A welded box column, 530 x 250 mm, stands on a 25 mm thick sole and carries a boom that leans it toward one side. The corner between column and sole needs stiffening at eight places, two on each face.

- The column's wall is upright, and the sole is square to it and stands out 105 mm all round.
- The foot sees a bending moment of 20 kN m across the 530 mm width. Assume that the two stiffeners on one side may have to carry all of it.
- M20 bolts hold the sole. At the closest place a bolt's axis is 41 mm from the stiffener's middle plane, and its head must stay free for a spanner.
- The corner can be reached from outside only.
- 400 a year are needed.

A flat triangular gusset puts its steel in the corner and takes little room between the bolts. It is laser cut from 12 mm S355. With half its thickness and half an M20 head taken off, about 18 mm stays free at the closest bolt.

It reaches 95 mm out, which leaves 10 mm of sole for the weld round its end. It rises 215 mm, more than twice its reach, to lead the load gradually into the thin column wall.

At worst the moment gives 20,000 / 0.53 = 38 kN on one side, or 19 kN for each rib. Over a foot of 80 x 12 mm that is 20 MPa. Both tips are cut off 15 mm wide, because a sharp point would burn away in welding. One shape serves all eight places.

The inner corner is cut off 15 mm along both edges, because the fillet weld that joins the column to the sole runs through there. A weld with 12 mm legs would hold a square corner 6 mm off both plates. The cut clears a fillet with legs of up to 12 mm, and leaves 80 of the 95 mm to stand on the sole.

CAD program (build123d, mm):

```python
"""Foot rib, drawn lying flat: from the corner at the origin, x runs out along the sole and y up the column's wall."""

from build123d import *

EX, EY, EZ = Vector(1, 0, 0), Vector(0, 1, 0), Vector(0, 0, 1)


def at(origin=(0, 0, 0), z=EZ, x=None):
    """The place whose axes z and x point these ways."""
    return Location(Plane(origin, x_dir=x or (EY if abs(z.X) > 0.99 else EX), z_dir=z))


RIB_T = 12
FOOT_RIB = (95, 215, 15)
FOOT_SNIP = 15  # clears the fillet weld between column and sole


def bosses(points, way, d, height, mode=Mode.ADD):
    """Cylinders that rise from the points."""
    with Locations(*[at(p, way) for p in points]):
        Cylinder(d / 2, height, align=(Align.CENTER, Align.CENTER, Align.MIN), mode=mode)


def holes(points, way, d, depth):
    """Holes into a face that looks that way."""
    bosses(points, -way, d, depth, Mode.SUBTRACT)


def lifted(points, z):
    return [Vector(p.X, p.Y, z) for p in points]


def outline(points, radius=0):
    """A polygon, its corners rounded."""
    area = sum(a[0] * b[1] - b[0] * a[1] for a, b in zip(points, [*points[1:], points[0]]))
    with BuildSketch() as shape:
        Polygon(*(points if area > 0 else points[::-1]), align=None)
        if radius:
            fillet(shape.vertices(), radius)
    return shape.sketch


def plate(shape, t, drilled=(), windows=()):
    """A flat plate on z = 0; drilled lists (points, diameter)."""
    with BuildPart() as part:
        with BuildSketch():
            add(shape)
            for window in windows:
                add(window, mode=Mode.SUBTRACT)
        extrude(amount=t)
        for points, d in drilled:
            holes(lifted(points, t), EZ, d, t)
    return part.part


def rib(out, along, tip, t=RIB_T, snip=0):
    """A gusset; snip is cut off its inner corner along both edges."""
    corner = [(0, snip), (snip, 0)] if snip else [(0, 0)]
    return plate(outline([*corner, (out, 0), (out, tip), (tip, along), (0, along)]), t)


result = rib(*FOOT_RIB, snip=FOOT_SNIP)
```
